- Covers a robot's base from z 306 to 551. Datum: pan axis, floor; nose to −y.
- Lower rim, flush with the band below: arcs of radius 95 round (0, −330) and (±182, 166), joined by sides of 845 and a back of 2,500.
- Seats at z 547: M5 at (±130, −20) and (±130, 80).
- It is lowered over a column, x ±100, y −32 to 92.
- 28 sensors at z 346 look out through openings 17 by 33 mm: on each side 27, 85 and on by 64 to 597 mm from the nose, and 45, 135, 215, 275 from mid-back.
- A flat hatch, 124 by 238 mm, gives access to a breaker on the nose side; five 2.9 mm tapping screws.
- Wiped with disinfectant; knocked by beds. Must be flame-retardant.
- 100 a year.

At 100 a year a large closed cover suits thermoforming: one form, one sheet, no joint. I use flame-retardant ABS and paint it. The formed surface, about 0.59 m², is twice the 0.29 m² inside the rim, so the sheet thins to half on average: it must start at 8 mm to leave the 4 mm wall that is drawn.

The form decides the shape. The skirt narrows upward, by about 57 mm at each side over its 245 mm height, so it releases easily. Its top edge is a smaller triangle of arcs, rounded to 10 mm so the sheet doesn't thin at a sharp corner.

The hatch is flat, so the nose gets a flat facet that slopes 40 degrees, blended into the sides. The opening under the hatch is smaller than the hatch, which leaves a rim for its five pilot holes.

The top closes inward as a flat flange that rests on the four seats. Its opening, 236 by 170 mm, passes the column with 18 mm at each side.

Openings and sensor slots are routed after forming. The slots are cut along a few common directions instead of square to each spot on the curve, and narrowed to suit.

CAD program (build123d, mm):

```python
"""Skirt."""

import math
from collections import namedtuple
from functools import cache
from build123d import *

FRONT_Y, REAR_Y, TRACK = -330, 166, 182  # centres of the base's corner arcs; TRACK is half the rear spacing
WALL = 4
CORNER_R, SIDE_R, BACK_R = 95, 845, 2500  # the base is a triangle of arcs round these centres
SHOULDER = dict(front=-302, rear=100, track=160, corner_r=60, side_r=900, back_r=1500)  # the skirt's top edge
SKIRT_Z = 306
WAIST_Z = 551
SHOULDER_R, SKIRT_OPENING = 10, (236, 170)
FACET_Y, FACET_SLOPE, FACET_FLAT, FACET_R, FACET_WRAP = -193, 40, 62, 108, 55
HATCH = [(60, 26, 8), (62, 172, 60), (27, 264, 22)]  # half outline: across, down the facet, corner radius
HATCH_SCREWS = [(-51, 36), (51, 36), (-52, 170), (52, 170), (0, 255)]
HATCH_LAP = 16
SLOT_W = 17
SLOT_H = 33
SLOT_R = 3.5
SKIRT_SLOT_Z = 346
SKIRT_SLOTS = [27, *(85 + 64 * k for k in range(9))]  # along the skirt from the nose
SKIRT_REAR_SLOTS = [45, 135, 215, 275]
SKIRT_CUT = 68
CORNER_CUT = 137
COLUMN_Y = 30
SHELF_SCREW_X = 130
SHELF_SCREW_Y = 50
DOWN = (0, 0, -1)
CLEARANCE = {3: 3.4, 4: 4.5, 5: 5.5, 6: 6.6}
SUNK = 2.24  # ISO 10642 head, in diameters
Drilled = namedtuple("Drilled", "at along d depth tap tap_depth sink ream blind", defaults=(0, 0, 0, False, False))


def plain(at, along, d, depth, **more):
    return Drilled(tuple(at), tuple(along), d, depth, **more)


def clear(at, along, m, depth, sunk=False):
    return plain(at, along, CLEARANCE[m], depth, sink=SUNK * m if sunk else 0)


def drill(holes):
    """Cuts holes from the part that is being built; threads are plain, at their major diameter."""
    tools = []
    for h in holes:
        r, mouth = h.d / 2, (h.tap or h.d) / 2
        wall = [(h.sink / 2, 0), (mouth, h.sink / 2 - mouth)] if h.sink else [(mouth, 0)]
        wall += [(mouth, h.tap_depth), (r, h.tap_depth), (r, h.depth)] if h.tap and h.blind else [(mouth, h.depth)]
        tip = h.depth + r * math.tan(math.radians(31)) * h.blind
        tools.append(Plane(h.at, z_dir=h.along) * Solid.revolve(section([(0, 0), *wall, (0, tip)]), 360, Axis.Z))
    add(tools, mode=Mode.SUBTRACT)


def section(profile):
    """Half of a turned piece, from (radius, z) corners taken anticlockwise; a third figure is the radius of the arc that leads there."""
    edges = []
    for a, b in zip(profile, [*profile[1:], profile[0]]):
        p, q = Vector(a[0], 0, a[1]), Vector(b[0], 0, b[1])
        if len(b) > 2:
            sag = b[2] - math.copysign(math.sqrt(b[2] ** 2 - (q - p).length ** 2 / 4), b[2])
            edges.append(Edge.make_three_point_arc(p, (p + q) / 2 + Vector(q.Z - p.Z, 0, p.X - q.X).normalized() * sag, q))
        else:
            edges.append(Edge.make_line(p, q))
    return Face(Wire(edges))


def rounded(corners, closed=True):
    """Lines and arcs through (x, y, radius) corners."""
    spots, marks = [Vector(c[0], c[1]) for c in corners], []
    for k, (p, corner) in enumerate(zip(spots, corners)):
        if len(corner) < 3 or not corner[2] or not closed and k in (0, len(spots) - 1):
            marks.append((p, None, p))
            continue
        u, v = (spots[k - 1] - p).normalized(), (spots[(k + 1) % len(spots)] - p).normalized()
        half = math.acos(u.dot(v)) / 2
        back = corner[2] / math.tan(half)
        marks.append((p + u * back, p + (u + v).normalized() * corner[2] * (1 / math.sin(half) - 1), p + v * back))
    edges = []
    for k, (a, mid, b) in enumerate(marks):
        if mid is not None:
            edges.append(Edge.make_three_point_arc(a, mid, b))
        if closed or k < len(marks) - 1:
            edges.append(Edge.make_line(b, marks[(k + 1) % len(marks)][0]))
    return edges


def shape(corners):
    face = Face(Wire(rounded(corners)))
    return face if face.normal_at().Z > 0 else -face


def mirrored(half):
    return [*half, *((-c[0], *c[1:]) for c in half[::-1] if c[0])]


def polar(r, angle, z=0):
    return Vector(r * math.cos(math.radians(angle)), r * math.sin(math.radians(angle)), z)


def triangle(front, rear, track, corner_r, side_r, back_r):
    """Six tangent arcs, anticlockwise from the nose: (centre, radius, first angle, sweep)."""
    hubs, circles = [Vector(0, front), Vector(track, rear), Vector(-track, rear)], []
    for p, q, r in zip(hubs, [*hubs[1:], hubs[0]], (side_r, back_r, side_r)):
        u = (q - p).normalized()
        circles += [(p, corner_r), ((p + q) / 2 + Vector(-u.Y, u.X) * math.sqrt((r - corner_r) ** 2 - (q - p).length ** 2 / 4), r)]
    ways = [(p - q) * (1 if rq > rp else -1) for (p, rp), (q, rq) in zip(circles, [*circles[1:], circles[0]])]
    ends = [math.degrees(math.atan2(v.Y, v.X)) for v in ways]
    return [(p, r, ends[k - 1], (ends[k] - ends[k - 1]) % 360) for k, (p, r) in enumerate(circles)]


BASE_ARCS, SHOULDER_ARCS = triangle(FRONT_Y, REAR_Y, TRACK, CORNER_R, SIDE_R, BACK_R), triangle(**SHOULDER)


def plan(grow, z=0, arcs=BASE_ARCS):
    return Face(Wire([Edge.make_three_point_arc(*(p + polar(r + grow, a + sweep * f, z) for f in (0, 0.5, 1))) for p, r, a, sweep in arcs]))


def station(path, along):
    """The place that lies so far along a line of points, with its y pointing inward."""
    for p, q in zip(path, path[1:]):
        if along <= (q - p).length:
            return Location(p + (q - p).normalized() * along, (0, 0, math.degrees(math.atan2(q.Y - p.Y, q.X - p.X))))
        along -= (q - p).length


def both_sides(place):
    return [place, Location((-place.position.X, place.position.Y, place.position.Z), (0, 0, -place.orientation.Z))]


def skirt_line(z):
    """The right half of the skirt at that height, from the nose to the middle of the back."""
    up, spans = (z - SKIRT_Z) / (WAIST_Z - SKIRT_Z), [(0.5, 1), (0, 1), (0, 1), (0, 0.5)]
    at = lambda arc, f: arc[0] + polar(arc[1], arc[2] + arc[3] * f, z)
    return [at(low, f) * (1 - up) + at(high, f) * up for low, high, (a, b) in zip(BASE_ARCS, SHOULDER_ARCS, spans) for f in (a + (b - a) * k / 200 for k in range(200))]


def length(path):
    return sum((q - p).length for p, q in zip(path, path[1:]))


def slot_places(path, front, rear):
    return [p for along in (*front, *(length(path) - s for s in rear)) for p in both_sides(station(path, along))]


SKIRT_SLOT_PLACES = slot_places(skirt_line(SKIRT_SLOT_Z), SKIRT_SLOTS, SKIRT_REAR_SLOTS)
FACET = Plane((0, FACET_Y, WAIST_Z), x_dir=(1, 0, 0), z_dir=(0, -math.sin(math.radians(FACET_SLOPE)), math.cos(math.radians(FACET_SLOPE))))
SHELF_SCREWS = [(x, COLUMN_Y + y) for x in (-SHELF_SCREW_X, SHELF_SCREW_X) for y in (-SHELF_SCREW_Y, SHELF_SCREW_Y)]


def spot(place, x=0, y=0, z=0):
    return (place * Pos(x, y, z)).position


def level(points, z):
    return [(p[0], p[1], z) for p in map(tuple, points)]


Window = namedtuple("Window", "centre facing w h r")  # routed straight inward, from so many degrees off the nose


def slot_windows(places, side):
    out = []
    for p in places:
        turn = p.orientation.Z
        facing = 0 if abs(turn) < 25 else 180 if abs(turn) > 165 else math.copysign(side if abs(turn) < 100 else CORNER_CUT, turn)
        out.append(Window(p.position, facing, SLOT_W * math.cos(math.radians(turn - facing)), SLOT_H, SLOT_R))
    return out


SKIRT_WINDOWS = slot_windows(SKIRT_SLOT_PLACES, SKIRT_CUT)
SKIRT_HOLES = [*(plain(spot(FACET.location, x, -s), tuple(-FACET.z_dir), 2.3, WALL + 0.5) for x, s in HATCH_SCREWS), *(clear(p, DOWN, 5, WALL + 0.5) for p in level(SHELF_SCREWS, WAIST_Z))]


def window_outline(w):
    with BuildSketch(Plane(w.centre, x_dir=polar(1, w.facing), z_dir=polar(1, w.facing - 90))) as outline:
        Circle(w.r) if w.w == 2 * w.r else RectangleRounded(w.w, w.h, w.r)
    return outline.sketch


def rout(windows):
    for w in windows:
        extrude(window_outline(w), 24, both=True, mode=Mode.SUBTRACT)


def column_opening():
    (w, d), r = SKIRT_OPENING, 12
    return shape(mirrored([(w / 2, COLUMN_Y - d / 2, r), (w / 2, COLUMN_Y + d / 2, r)]))


def hatch_opening():
    """The way in under the hatch, as seen from above."""
    slope = math.cos(math.radians(FACET_SLOPE))
    (x0, s0, _), (x1, s1, _), (x2, s2, _) = HATCH
    return shape(mirrored([(x, FACET_Y - s * slope, 8) for x, s in ((x0 - HATCH_LAP, s0 + HATCH_LAP), (x1 - HATCH_LAP - 3, s1), (x2 - HATCH_LAP / 2, s2 - HATCH_LAP - 10))]))


@cache
def skirt_body(depth, below=0):
    """The skirt as a solid, so deep under its outside and run on below its rim."""
    inward, down, slope = 0.95 * depth, depth / 3, math.radians(FACET_SLOPE)  # so the leaning wall is evenly thick
    with BuildPart() as body:
        rim = [plan(below / 4 - inward, SKIRT_Z - below)] if below else []
        loft([*rim, plan(-inward, SKIRT_Z - down), plan(-inward, WAIST_Z - down, SHOULDER_ARCS)], ruled=True)
        if depth:
            split(bisect_by=Plane.XY.offset(WAIST_Z - depth), keep=Keep.BOTTOM)
        r, y = FACET_R - 0.75 * depth, FACET_Y + depth / math.sin(slope) + 10 / math.tan(slope)
        knee = FACET_FLAT + r * math.tan(math.radians(FACET_WRAP / 2))
        wing = polar(400, FACET_WRAP) + Vector(knee, y)
        prow = Pos(0, 0, WAIST_Z + 10) * shape(mirrored([(knee, y, r), (wing.X, wing.Y), (wing.X, 900)]))
        extrude(prow, 320 / math.sin(slope), dir=-FACET.y_dir, mode=Mode.INTERSECT)  # the nose facet
        crease = body.edges().filter_by_position(Axis.Z, SKIRT_SLOT_Z, WAIST_Z - 2 * WALL).filter_by(lambda e: e.geom_type != GeomType.LINE and e.bounding_box().min.Z > SKIRT_SLOT_Z)
        fillet(crease, SHOULDER_R - depth)
        fillet(body.faces().filter_by(Plane.XY).sort_by(Axis.Z)[-1].edges(), SHOULDER_R - depth)
    return body.part


with BuildPart() as skirt:
    add(skirt_body(0))
    add(skirt_body(WALL), mode=Mode.SUBTRACT)
    extrude(Pos(0, 0, WAIST_Z) * column_opening(), -2 * WALL, mode=Mode.SUBTRACT)
    extrude(Pos(0, 0, SKIRT_SLOT_Z) * hatch_opening(), WAIST_Z - SKIRT_SLOT_Z, mode=Mode.SUBTRACT)
    rout(SKIRT_WINDOWS)
    drill(SKIRT_HOLES)

result = skirt.part
```
